A glass bioreactor vessel hangs by its flange in a steel support ring. Design the piece that lies between them, keeps the glass off the steel and centres it within 0.5 mm.

The datum is the floor of the recess in the steel. The recess is 164.5 mm across and 5 mm deep, round a 149 mm bore, and about 108° of it is cut away at the front. The glass flange is 162 mm across with a 1 mm radius at its outer edge. Its flat underside must lie 3 mm above the datum. Below it the glass has a ground neck of 146 mm, joined to the flange by a 3 mm radius.

At 0.5 bar the glass presses down with 814 N, plus the lid seal's force and the weight of the filled vessel. The piece stays in place during steaming at 121 °C, and is washed with detergent and ethanol. Yearly number: 200.

Glass needs a soft, even seat that survives 121 °C. PTFE does, and a plain ring can be turned without a mould.

The ring is 3 mm thick, so the flange dips 2 mm into the recess. It is a full circle, although steel backs only about 252° of it. Its 164.2 mm outside has 0.15 mm of play a side in the recess, and inside its 146.6 mm bore the glass's radius leaves 0.13 mm a side. The glass can therefore shift 0.28 mm to the side or back. Towards the open front the ring itself can move 0.25 mm, so the glass can shift 0.38 mm, within the 0.5 mm asked. A 164 mm outside would just miss that: the ring could move 0.41 mm to the front, and the glass 0.54 mm. The larger outside leaves less room for growth in the steam, so the test below must be done at this size. The glass stays clear of the steel, which is 1.25 mm from the flange.

A 2 mm chamfer at the top of the bore makes room for the glass's 3 mm radius. The last 0.1 mm of that radius beds into the PTFE.

The flange bears on a land 4 mm wide. Over the backed part, 814 N / 1,370 mm² = 0.6 MPa on average, before the seal's force. The load is centred on the axis but the steel is open at the front, so the pressure rises towards the two ends of the steel. With stiff glass and steel it reaches about 2.4 times the average there, 1.4 MPa, which PTFE still carries.

To be tested: over 100 K the ring wants to grow by about 164.2 × 100 × 0.00012 = 2 mm, more than its 0.3 mm of play. It may come out of the steam tighter on the neck and looser in the recess, so the glass's shift must be measured again afterwards.

CAD program (build123d, mm):

```python
"""Seat ring. Keeps steel off the glass and centres it by its neck."""

from build123d import *

LINER_D, LINER_BORE, LINER_T, LINER_CHAMFER = 164.2, 146.6, 3, 2  # close in the recess, whose open front lets the ring move furthest


def half(*points):
    """Half section of a round piece, as (radius, height)."""
    with BuildSketch(Plane.XZ) as section:
        with BuildLine():
            Polyline(*points, close=True)
        make_face()
    return section.sketch


LINER_PROFILE = [(LINER_BORE / 2, 0), (LINER_BORE / 2, LINER_T - LINER_CHAMFER), (LINER_BORE / 2 + LINER_CHAMFER, LINER_T)]

with BuildPart() as liner:
    revolve(half(*LINER_PROFILE, (LINER_D / 2, LINER_T), (LINER_D / 2, 0)))

result = liner.part
```
